Five small brackets carry each aileron of a drone on a steel hinge wire.

What the bracket must do:
- Stand on the wing's rear web, a 2 mm plate with an upright slot for each bracket, 2.3 wide and 4.3 between the centres of its round ends.
- Hold the 2 mm wire 9 mm behind the web's rear face, level with the slot's middle. In two places of the five the wire is bonded to it.
- In three places, fit with room to spare in notches 7 mm wide in the aileron's nose, which turns 20 degrees each way about the wire. The plastic aileron grows along the wire by up to 2 mm in the sun, and the bracket must not stop it.
- In the other two, where the wire is bonded, stand on either side of the aileron's horn with 0.3 mm of play each, and so place the aileron along the wire.
- Take 37 N along the chord, from the pushrod beside it.
- Live outdoors in sun and rain.

Ten go into each aircraft, so 1,500 are needed a year.

It is a flat lug, and one flat shape serves all ten places. I rout it from 2 mm phenolic laminate, which keeps its size in the wet and glues well, and paint it. In a 7 mm notch, 2 mm of thickness leaves 2.5 mm on each side when it stands in the middle, more than the aileron grows. The two at the horn have only their 0.3 mm toward it: they hold the aileron there, and it grows away from them.

A tab 4 mm high reaches through the web's thickness, and glue fills the 1.3 mm that the slot's round ends leave above and below it. Behind it shoulders 8.8 mm high bear on the web's rear face. They set the wire's distance and keep the bracket from nodding. From there the sides taper to an eye of 3 mm radius, so that the aileron's nose can swing round it.

The hole is 2.05 mm, close enough to locate the wire and still open to thin glue. At the eye 37 N act on (6 - 2.05) x 2 = 7.9 mm², under 5 MPa.

The model, in FreeCAD:

```python
"""Hinge bracket. About the hinge wire."""

import FreeCAD as App
import Part
from FreeCAD import Vector

PLATE = 2  # plywood and laminate sheet
AILERON_HINGE = (108, 4.2)
WEB_Y = 97
HORN_HOLE = 2.05


def eased(part, corners, radius=1.1):
    """The part with the cutter's radius in its inside corners."""
    edges = [e for e in part.Edges if any(e.CenterOfMass.distanceToPoint(c) < 1e-4 for c in corners)]
    return part.makeFillet(radius, edges)


reach = AILERON_HINGE[0] - WEB_Y
points = [
    (0, 3),
    (PLATE + 1.5 - reach, 4.4),
    (PLATE - reach, 4.4),
    (PLATE - reach, 2),
    (-reach, 2),
    (-reach, -2),
    (PLATE - reach, -2),
    (PLATE - reach, -4.4),
    (PLATE + 1.5 - reach, -4.4),
    (0, -3),
]
outline = Part.makePolygon([Vector(x, y, 0) for x, y in points])
nose = Part.Arc(Vector(0, -3, 0), Vector(3, 0, 0), Vector(0, 3, 0)).toShape()
profile = Part.Face(Part.Wire(outline.Edges + [nose]))

bracket = profile.extrude(Vector(0, 0, PLATE))
bracket = eased(bracket, [Vector(PLATE - reach, y, PLATE / 2) for y in (-2, 2)])

result = bracket.cut(Part.makeCylinder(HORN_HOLE / 2, PLATE + 2, Vector(0, 0, -1)))
Part.show(result)
```
